A spring balancer relieves a robot's arm. Inside it a piston slides along a fixed steel tube, and this part guides it there.

- The tube is 60 mm in diameter and ground.
- The piston has a 68 mm seat, 40 mm deep, which ends at a 62 mm hole.
- Stroke is 250 mm at up to 0.5 m/s, many times an hour for years.
- Side load is small: up to about 750 N, from the balancer's own weight of some 1150 N when the arm is far forward and the balancer lies nearly level.
- The balancer is welded shut, so the part can never be replaced. Grease goes in through two 12 mm holes.
- It must not creep out of its seat.
- One for each balancer, 600 a year.

A bearing that can never be reached again should wear slowly and forgive thin grease. Phosphor bronze on ground steel does both. The bush fills the whole 40 mm seat, so the pressure is only 750 / (60 × 40) = 0.31 MPa.

It is turned from cast tube and parted off. The outside is 68.08 mm, 0.08 mm over its seat, and this grip keeps it from creeping. Pressing it in closes the bore by nearly as much. I therefore bore it to 60.15 mm, which leaves about 0.07 mm of running clearance on the tube.

The wall is 4 mm, stiff enough to press in without buckling. Chamfers of 0.5 mm at both ends help it into the seat and keep the bore's edges from scraping grease off the tube.

The model, in FreeCAD:

```python
"""Piston bush."""

import FreeCAD as App
import Part
from FreeCAD import Vector

SHRINK = 0.08
GUIDE_TUBE = (60, 4.85)
PISTON_BUSH = (68, 40)

outside = Part.makeCylinder((PISTON_BUSH[0] + SHRINK) / 2, PISTON_BUSH[1])
inside = Part.makeCylinder((GUIDE_TUBE[0] + 0.15) / 2, PISTON_BUSH[1])
bush = outside.cut(inside)

edge = 0.5
rims = [e for e in bush.Edges if isinstance(e.Curve, Part.Circle)]
result = bush.makeChamfer(edge, rims)
Part.show(result)
```
